This part hangs a right forearm prosthesis on the wearer's upper arm. Heights count from the elbow's axis.
- Arm: 58 x 57 mm at 132 mm up, 51 mm across at 44 mm up, 60 mm across the elbow's bones. It goes on and off with the other hand.
- Forearm: its socket turns 0 to 105° on outward faces, 35 mm each side of the middle, and the cuff stops it at both ends. Its 8 mm bushes go in from inside, with 16 mm flanges over spring washers (15.8 mm, 0.7 mm fitted). When straight, its limb cup begins 23 mm below the axis. A swelling of the socket, up to 30 mm wide, lies over each face and runs down from it, 35° to the back when straight.
- Load: 56 N straight down.
- Two muscle sensors, 34 x 18 x 3.5 mm, press on the skin 88 mm up, one in front and one 138° round on the inner side. Each has a 1.6 mm lead.
- A 2.6 mm supply lead comes down the outside. No lead may pull on the elbow's plug.
- A 15 x 1 mm strap is available.
- Ten a year.

The cuff must pass a 60 mm elbow and then hold at 51 mm. I cut a tongue in its inner side, 12 mm wide and 3.6 mm thick, with a wedge at its free end. Swinging out 9 mm over a length of 73 mm strains the root 1.5 x 3.6 x 9 / 73² = 0.9 %, which PA12 stands. The slots end in 6 mm holes, tangent to the tongue, so its root has no notch. The strap runs through a slot on each side and locks it.

Powder printing gives this shape, fitted to one arm, without tooling. The wall is 2.4 mm. The top rim is drawn with a 0.8 mm round. The inner edges of the front opening, the lower rim, the slit and the tongue are printed square and would chafe the skin, so each is rounded to 0.8 mm by hand before the sensors go in, with a scraper and then fine abrasive cloth, and checked with a radius gauge. The strokes run along the edge, so that no scratch crosses the tongue's root. Beside the wedge, which leaves as little as 0.5 mm and keeps the skin off, the tongue's edge is only broken. At ten a year this handwork is no burden. The ears are 3 mm thick at each bush, which carries half the load: 28 / (8 x 3) = 1.2 MPa.

The sensors sit on the bore inside 2 mm rims with ramps, so the arm slides over them and presses them home. A laced slit behind draws the top onto the arm. A clip guides the supply lead, and a saddle takes a cable tie for all three.

CAD program (FreeCAD, mm):

```python
"""Cuff. The elbow's axis is z, and x runs down the arm, so heights are -x. y points to the front and z to the outer side."""

import math
import FreeCAD as App
import Part
from FreeCAD import Vector

ELBOW_AT = (8, 16, -4)
ELBOW_RANGE = 105
PLAY, FIT = 0.2, 0.4  # at a seam between printed pieces; across a pocket or spigot, whose sintered faces stray 0.15
CUP_ROWS = [(31, 25.5, 30), (55, 25.5, 29.5), (80, 24, 27.5), (96, 19, 21.5), (105, 12, 13), (109, 4, 4)]
LEAD_D, SENSOR_LEAD_D = 2.6, 1.6
SWELLING_ANGLE = -35
EAR, EAR_FACE, EAR_PLAY = 14, 35, 0.3  # radius of the cuff round the pivot, the face on which the socket turns, and the gap between them
EAR_END = 45  # the angle at which an ear's round runs into the slanted edge of the cuff's point
BUSH_D = 8
BUSH_FLANGE = 16
WASHER_SEAT = 32
CUFF_ROWS = [(-132, 31.5, 31, 6), (-85, 31, 32, 2.5), (-45, 30, 33.5, -0.5), (-10, 29, 32.5, -0.5), (25, 29, 32, 0)]  # x, half depth, half width, lean
CUFF_CURL, CUFF_SQUARE = (-40, 8), (-45, 3.5)  # from x on, its back curls in by so much round the elbow, and its front grows so full
CUFF_SWELL, SWELL_AT, SWELL_WIDE, SWELL_LONG = 5.5, -8, 14, (26, 17)  # it rises to meet the socket's swellings, and fades over so long on the outer and the inner side
SKIN_EDGE = 0.8  # round on the edges of the top rim; the other inner edges that bear on the skin get it by hand after printing
CUFF_WALL, CUFF_FRONT, CUFF_SLIT = 2.4, (43, 29), 4
CUFF_ARCH = 10  # round in the corners of the opening at the front
CUFF_POINT, CUFF_BEHIND, ELBOW_TIP = (-6, -13), (10, -25), (26, 15, -7)  # y of the edge that runs furthest down; where the rim ends behind; half length, half width and z of the gap for the elbow's tip
PROUD = 1.2  # lands on the inner side
LACE_HOLES, LACE_D, LACE_BESIDE = (-118, -100, -82, -64, -46), 1.5, 5.5  # along the slit behind
WAIST, WAIST_AT, WAIST_LONG = 2, -38, 16
WING = (-117, -34, 12)
WING_HEAD = (30, 22)
WING_GAP = 2
WING_RELIEF = 3  # radius of the hole in which each slot ends, tangent to the wing's flank
WEDGE_ROWS = [(-74, 4, -29.6, -28.6), (-64, 7, -30.4, -27), (-53, 10, -31.2, -23.6), (-44, 10.4, -31.8, -22.3), (-38, 10, -32, -24.2), (-34.5, 8.5, -32.2, -28.5)]  # x, half width, z of its back and its face
STRAP, STRAP_AT, STRAP_BAR = (15, 1), -48, 6  # it is sewn round the bar on one side of the wing, and doubles back round the other
SENSOR, SENSOR_SEAT, SENSOR_AT, SENSOR_ANGLES = (34, 18, 3.5), 2.5, -88, (0, 222)  # the pocket's floor lies so far under the outside
SENSOR_RIM, SENSOR_RAMP = (1.2, 2), 5  # width and height of the rim round a pocket
LEAD_GROOVE, GROOVE_FLOOR = (-99, (298, 314)), 1  # x of the front sensor's lead, and the angles between which it comes out
LEAD_ANGLE, LEAD_CLIP_AT, SADDLE_ANGLE, SADDLE_AT, SADDLE, TIE = 246, -125, 208, -44, (7, 6.5, 3), (2.5, 1)


def between(rows, x):
    """The row at x, on a smooth curve through the rows."""
    x = min(max(x, rows[0][0]), rows[-1][0])
    k = max(i for i, row in enumerate(rows[:-1]) if row[0] <= x)
    before, a, b, after = rows[max(k - 1, 0)], rows[k], rows[k + 1], rows[min(k + 2, len(rows) - 1)]
    step = b[0] - a[0]
    t = (x - a[0]) / step
    return [
        (1 + 2 * t) * (1 - t) ** 2 * p + t * t * (3 - 2 * t) * q + step * t * (1 - t) * ((1 - t) * (q - o) / (b[0] - before[0]) - t * (r - p) / (after[0] - a[0]))
        for o, p, q, r in zip(before, a, b, after)
    ]


def steps(start, end, count):
    return [start + (end - start) * k / count for k in range(count + 1)]


def bell(x, long):
    return math.exp(-((x / long) ** 2))


def outline(x, y0, y1, z0, z1, below=2, above=2, lean=0, skew=0, count=20):
    """Points round a section across x. Its fullness below and above is 2 for an ellipse, and more for a squarer shape; a pair holds toward -y and +y."""
    points = []
    for turn in steps(0, 2 * math.pi, count)[:-1]:
        c, s = -math.sin(turn), -math.cos(turn)
        n = above if s > 0 else below
        n = n[c > 0] if isinstance(n, (tuple, list)) else n
        reach = (abs(c) ** n + abs(s) ** n) ** (-1 / n)
        y, z = reach * c * (y1 - y0) / 2, reach * s * (z1 - z0) / 2
        points.append(Vector(x + y * skew / 100, (y0 + y1) / 2 + y, (z0 + z1) / 2 + z + y * lean / 100))
    return points


def loop(points):
    curve = Part.BSplineCurve()
    curve.interpolate(Points=points, PeriodicFlag=True, Parameters=[float(k) for k in range(len(points) + 1)])
    return Part.Wire([curve.toShape()])


def section(*row):
    return loop(outline(*row))


def lofted(sections):
    return Part.makeLoft(sections, True, False, False, 8)


def rounded(long, across, radius):
    """A rectangle with round corners, centred on the origin."""
    arcs = [
        Part.ArcOfCircle(
            Part.Circle(Vector(sx * (long / 2 - radius), sy * (across / 2 - radius), 0), Vector(0, 0, 1), radius),
            math.radians(start),
            math.radians(start + 90),
        )
        for sx, sy, start in ((1, 1, 0), (-1, 1, 90), (-1, -1, 180), (1, -1, 270))
    ]
    edges = []
    for arc, following in zip(arcs, arcs[1:] + arcs[:1]):
        edges += [arc.toShape(), Part.LineSegment(arc.EndPoint, following.StartPoint).toShape()]
    return Part.Wire(edges)


def slot(long, across):
    """A slot along x, centred on the origin and so long between the centres of its ends."""
    x, r = long / 2, across / 2
    sides = [
        Part.LineSegment(Vector(-x, -r, 0), Vector(x, -r, 0)),
        Part.Arc(Vector(x, -r, 0), Vector(x + r, 0, 0), Vector(x, r, 0)),
        Part.LineSegment(Vector(x, r, 0), Vector(-x, r, 0)),
        Part.Arc(Vector(-x, r, 0), Vector(-x - r, 0, 0), Vector(-x, -r, 0)),
    ]
    return Part.Wire([side.toShape() for side in sides])


def inward(wire, x, y=0):
    """A prism at x, y from the middle out through the inner side."""
    return Part.Face(wire).extrude(Vector(0, 0, 2 * EAR_FACE)).translated(Vector(x, y, -2 * EAR_FACE))


def shift(x, y, z):
    return App.Placement(Vector(x, y, z), App.Rotation())


def on_oval(x, a, b, angle):
    """A frame on an ellipse across x, with its z pointing outward."""
    c, s = math.cos(math.radians(angle)), math.sin(math.radians(angle))
    along, out = Vector(1, 0, 0), Vector(0, b * c, a * s)
    return App.Placement(Vector(x, a * c, b * s), App.Rotation(along, out.cross(along), out, "ZXY"))


CUFF_END = CUP_ROWS[0][0] - ELBOW_AT[0]


def on_cuff(x, angle):
    """A frame on the cuff's outside, with x along it and z outward."""
    behind, here, ahead = (shift(0, 0, lean) * on_oval(x, a, b, angle) for x, a, b, lean in (between(CUFF_ROWS, x + step) for step in (-1, 0, 1)))
    along = ahead.Base - behind.Base
    across = here.Rotation.multVec(Vector(0, 1, 0))
    return App.Placement(here.Base, App.Rotation(along, across, along.cross(across), "ZXY"))


def cuff_body(inset=0, past=0, waist=0):
    """The cuff's outside, or with inset and waist its bore, which has no swell."""
    top, end, sections = CUFF_ROWS[0][0], CUFF_ROWS[-1][0], []
    for x in steps(top - past, end + past, 17):
        _, a, b, lean = between(CUFF_ROWS, x)
        curl = CUFF_CURL[1] * (max(x - CUFF_CURL[0], 0) / (end - CUFF_CURL[0])) ** 2
        full = (2, 2 if waist else 2 + (CUFF_SQUARE[1] - 2) * bell(min(x, 0), CUFF_SQUARE[0] / 2))
        points = outline(x, inset + curl - a, a - inset, lean + inset - b, lean + b - inset - waist * bell(x - WAIST_AT, WAIST_LONG), full, full, count=28)
        swell = lambda p: 0 if waist else CUFF_SWELL * p.z / b * bell(p.y, SWELL_WIDE) * bell(x - SWELL_AT, SWELL_LONG[p.z < 0 and x < SWELL_AT])
        sections.append(loop([p + Vector(0, 0, swell(p)) for p in points]))
    return lofted(sections)


def sensor_frames():
    """On the floor of each sensor's pocket, with z toward the skin."""
    flip = App.Placement(Vector(), App.Rotation(Vector(1, 0, 0), 180))
    return [on_cuff(SENSOR_AT, angle) * shift(0, 0, -SENSOR_SEAT) * flip for angle in SENSOR_ANGLES]


def saddle_frame():
    return on_cuff(SADDLE_AT, SADDLE_ANGLE)


def lead_clip_frame():
    return on_cuff(LEAD_CLIP_AT, LEAD_ANGLE) * shift(0, 0, LEAD_D / 2 + PLAY)


def swelling_room():
    """What a swelling of the socket sweeps outside the cuff's ear."""
    room = Part.makeCylinder(EAR + 2 * EAR_PLAY, 10, Vector(0, 0, EAR_FACE))
    across = 2 * EAR + 8 * EAR_PLAY
    arm = Part.makeBox(40, across, 10, Vector(0, -across / 2, EAR_FACE))
    arms = [arm.rotated(Vector(), Vector(0, 0, 1), SWELLING_ANGLE + bend) for bend in steps(0, ELBOW_RANGE, 2)]
    return room.multiFuse(arms).removeSplitter()


def cuff_slit():
    """Down the back, where it widens round the elbow's tip."""
    points = [Vector(x - 1, -EAR, lean + side * CUFF_SLIT / 2) for side in (-1, 1) for x, _, _, lean in CUFF_ROWS[::-side]]
    slit = Part.Face(Part.makePolygon(points + points[:1])).extrude(Vector(0, -30, 0))
    tip = Vector(CUFF_BEHIND[0], -EAR, ELBOW_TIP[2])
    oval = Part.Ellipse(tip + Vector(ELBOW_TIP[0], 0, 0), tip + Vector(0, 0, ELBOW_TIP[1]), tip)
    gap = Part.Face(Part.Wire([oval.toShape()])).extrude(Vector(0, -30, 0))
    return slit.fuse(gap).removeSplitter()


STRAP_SLOT = WING_HEAD[1] / 2 + WING_GAP + STRAP_BAR


def cuff_relief():
    """What stands proud on the cuff's inner side: the wing and the land under its strap."""
    land = inward(rounded(3 * STRAP[0], 2 * STRAP_SLOT + WING_GAP, 5), STRAP_AT)
    long = STRAP_AT - WING[0] + WING[2] / 2
    wing = inward(rounded(long, WING[2] + WING_GAP, 5), STRAP_AT - long / 2)
    return land.fuse(wing).removeSplitter().common(cuff_body(-PROUD, -2 * SKIN_EDGE))


def lead_groove():
    """In the bore, from the front sensor round to the inner side, where a slot lets its lead out."""
    x, (slot_from, slot_to) = LEAD_GROOVE
    _, a, b, lean = between(CUFF_ROWS, x)
    width = SENSOR_LEAD_D + PLAY
    middle = Vector(x - width / 2, 0, lean)

    def sector(*angles):
        ends = [middle + Vector(0, 2 * a * math.cos(math.radians(angle)), 2 * a * math.sin(math.radians(angle))) for angle in angles]
        return Part.Face(Part.makePolygon([middle, *ends, middle])).extrude(Vector(width, 0, 0))

    oval = Part.Ellipse(middle + Vector(0, 0, b - GROOVE_FLOOR), middle + Vector(0, a - GROOVE_FLOOR, 0), middle)
    groove = Part.Face(Part.Wire([oval.toShape()])).extrude(Vector(width, 0, 0))
    return groove.common(sector(slot_from, 345)).fuse(sector(slot_from, slot_to)).removeSplitter()


def upright_edges(solid, corners):
    """The edges along z whose middles lie at the corners."""
    return [e for e in solid.Edges if any(e.CenterOfMass.distanceToPoint(Vector(x, y, 0)) < 0.01 for x, y in corners)]


root, end, wide = WING
cuff = cuff_body().fuse(cuff_relief())

front = Part.makePolygon([Vector(-CUFF_FRONT[0], 45, 0), Vector(-CUFF_FRONT[1], EAR, 0), Vector(0, EAR, 0)])
ear = Part.ArcOfCircle(Part.Circle(Vector(), Vector(0, 0, 1), EAR), math.radians(EAR_END), math.radians(90))
corners = [*[(CUFF_END, y) for y in CUFF_POINT], CUFF_BEHIND, (CUFF_BEHIND[0], -45), (40, -45), (40, 45), (-CUFF_FRONT[0], 45)]
rest = Part.makePolygon([ear.StartPoint, *[Vector(x, y, 0) for x, y in corners]])
profile = Part.Wire(front.Edges + [ear.toShape()] + rest.Edges)
opening = Part.Face(profile).extrude(Vector(0, 0, 120)).translated(Vector(0, 0, -60))
opening = opening.makeFillet(CUFF_ARCH, upright_edges(opening, [(-CUFF_FRONT[1], EAR)]))
opening = opening.makeFillet(2, upright_edges(opening, [(CUFF_END, y) for y in CUFF_POINT]))
cuff = cuff.cut(opening)

# a saddle to which the three leads are tied, and a clip for the supply lead
frame = saddle_frame().toMatrix()
saddle = Part.makeBox(SADDLE[0], SADDLE[1], 2 * SADDLE[2], Vector(-SADDLE[0] / 2, -SADDLE[1] / 2, -SADDLE[2]))
tie = Part.makeBox(TIE[0] + FIT, 2 * SADDLE[1], TIE[1] + FIT, Vector(-(TIE[0] + FIT) / 2, -SADDLE[1], PLAY))
cuff = cuff.fuse(saddle.transformed(frame)).cut(tie.transformed(frame))

frame = lead_clip_frame().toMatrix()
clip = Part.makeCylinder(LEAD_D / 2 + 1.4, 6, Vector(-3, 0, 0), Vector(1, 0, 0))
lead = Part.makeCylinder(LEAD_D / 2 + 0.1, 6, Vector(-3, 0, 0), Vector(1, 0, 0))
mouth = Part.makeBox(6, LEAD_D - 0.6, LEAD_D + 1, Vector(-3, -(LEAD_D - 0.6) / 2, 0))
cuff = cuff.fuse(clip.transformed(frame)).cut(lead.transformed(frame)).cut(mouth.transformed(frame))

cuff = cuff.cut(cuff_body(CUFF_WALL, 1, WAIST))
top_rim = min(cuff.Faces, key=lambda face: face.CenterOfMass.x)
cuff = cuff.makeFillet(SKIN_EDGE, top_rim.Edges)

# the pivots, each with a seat for its wave washer
room = swelling_room()
cuff = cuff.cut([room, room.translated(Vector(0, 0, -2 * EAR_FACE - 10))])
cuff = cuff.cut(Part.makeCylinder((BUSH_FLANGE + FIT) / 2, 2 * WASHER_SEAT, Vector(0, 0, -WASHER_SEAT)))
cuff = cuff.cut(Part.makeCylinder((BUSH_D + EAR_PLAY) / 2, 2 * EAR_FACE, Vector(0, 0, -EAR_FACE)))

# the laced slit behind
cuff = cuff.cut(cuff_slit())
lace_hole = Part.makeCylinder(LACE_D / 2 + FIT, 12, Vector(0, 0, -6))
cuff = cuff.cut([lace_hole.transformed((on_cuff(x, 180) * shift(0, side * LACE_BESIDE, 0)).toMatrix()) for x in LACE_HOLES for side in (1, -1)])

# the wing with its wedge, and a slot for the strap on each side
cuff = cuff.fuse(lofted([section(x, -half, half, back, face, 4, 3) for x, half, back, face in WEDGE_ROWS]))
around, wing = (
    inward(rounded(WING_HEAD[0] + 2 * gap, WING_HEAD[1] + 2 * gap, WING_GAP + gap), end - WING_HEAD[0] / 2)
    .fuse(inward(rounded(end - root + 2 * gap, wide + 2 * gap, WING_GAP + gap), (root + end) / 2))
    .removeSplitter()
    for gap in (WING_GAP, 0)
)
wing_root = Part.makeBox(wide, 2 * wide, 2 * EAR_FACE, Vector(root + WING_GAP - wide, -wide, -2 * EAR_FACE))
reliefs = [
    Part.makeCylinder(WING_RELIEF, 2 * EAR_FACE, Vector(root + WING_GAP, side * (wide / 2 + WING_RELIEF), -2 * EAR_FACE))
    for side in (-1, 1)
]
wing_slot = around.cut(wing).cut(wing_root).multiFuse(reliefs).removeSplitter()
strap_slots = [inward(slot(STRAP[0], WING_GAP), STRAP_AT, side * (STRAP_SLOT + WING_GAP / 2)) for side in (-1, 1)]
cuff = cuff.cut([wing_slot, *strap_slots])

# the sensors' pockets, each with a ramp over which the arm slides
rim = [size + FIT + 2 * SENSOR_RIM[0] for size in SENSOR[:2]]
ramps = Part.makeLoft(
    [
        rounded(rim[0] + 2 * ramp, rim[1] - PLAY, 3).translated(Vector(0, 0, height))
        for height, ramp in ((CUFF_WALL - SENSOR_SEAT - FIT, SENSOR_RAMP), (SENSOR_RIM[1], 0))
    ],
    True,
)
pocket = Part.Face(rounded(SENSOR[0] + FIT, SENSOR[1] + FIT, 2)).extrude(Vector(0, 0, 2 * SENSOR[2]))
for frame in sensor_frames():
    cuff = cuff.fuse(ramps.transformed(frame.toMatrix())).cut(pocket.transformed(frame.toMatrix()))
cuff = cuff.cut(lead_groove())
lead_slot = Part.Face(slot(2 * SENSOR_RAMP - SENSOR_LEAD_D - FIT, SENSOR_LEAD_D + FIT)).extrude(Vector(0, 0, 2 * SENSOR[2]))
lead_slot = lead_slot.translated(Vector(SENSOR[0] / 2 + SENSOR_RAMP - 1, 0, -SENSOR[2]))
cuff = cuff.cut(lead_slot.transformed(sensor_frames()[1].toMatrix()))

result = cuff
Part.show(result)
```
